Design the push button for an instrument's mains switch. Heights are from the axis of the rod behind it, depths from the front face of the base that surrounds it.

- The base's opening is 22 mm wide at its narrowest and reaches from 6 mm below the axis to 5.5 mm above. It is open at the top. A door's lower edge hangs 6 mm above the axis, 10.5 to 13 mm in front of the base; the bench lies 11 mm below the axis.
- The rod is 6 mm wide and 4 mm high and ends level with the base's front face. The button is fixed to it for good.
- The switch travels 2.5 mm and must be fully pressed by a fingertip, with up to 20 N.
- 10 mm of room behind the face, travel included.
- It matches light grey plastic covers and is wiped with cleaning cloths.
- Quantity: 1,000 a year.

The button matches its surroundings in colour and wear if it's moulded in the covers' likely material, PC-ABS; the V0 grade suits the mains switch behind it.

It is 21.6 mm wide and 9.7 mm high, which leaves at least 0.2 mm at each side and 0.3 mm below. It stands 2 mm proud, so at full travel its face sinks only 0.5 mm behind the base and a fingertip still follows it. The finger reaches in under the door, where the 17 mm above the bench let a fingertip some 15 mm thick pass. The front edges are rounded by 0.8 mm.

At the back, a socket 4 mm deep takes the rod, with 0.25 mm of play for glue. The rod's end bears on the front wall, so the push doesn't load the glue. A solid block would sink at the face; two pockets beside the socket bring most walls down to between 1.6 and 2 mm, though 3.6 mm remains below the socket. The face has a shallow recess of 8 x 3 mm.

The model, in CadQuery:

```python
"""Power button. The rod's axis lies at x = 0 and z = 11, the base's front face at y = 422; +y points toward the user."""

import cadquery as cq

FRONT = 422
DRAFT = 0.6
BUTTON_Z = 11
BUTTON_LAMP = (8, 3)

ROD_SECTION = (6, 4)

# "ZX" workplanes face +y, with local x along z and local y along x
button = (
    cq.Workplane("ZX", origin=(0, FRONT - 4, (5.3 + 15) / 2))
    .placeSketch(cq.Sketch().rect(15 - 5.3, 21.6).vertices().fillet(1))
    .extrude(6, taper=DRAFT)
    .faces(">Y")
    .edges()
    .fillet(0.8)
)

lamp = (
    cq.Workplane("XZ", origin=(0, FRONT + 2, BUTTON_Z - 1))
    .placeSketch(cq.Sketch().rect(*BUTTON_LAMP).vertices().fillet(0.5))
    .extrude(0.4, taper=DRAFT)
)

rod_socket = (
    cq.Workplane("ZX", origin=(0, FRONT - 4, BUTTON_Z))
    .rect(ROD_SECTION[1] + 0.25, ROD_SECTION[0] + 0.25)
    .extrude(4, taper=DRAFT)
)

button = button.cut(lamp).cut(rod_socket)

for side in (-1, 1):
    side_pocket = (
        cq.Workplane("ZX", origin=(side * (4.7 + 9) / 2, FRONT - 4, (7.1 + 13.2) / 2))
        .rect(13.2 - 7.1, 9 - 4.7)
        .extrude(4, taper=DRAFT)
    )
    button = button.cut(side_pocket)

result = button
```
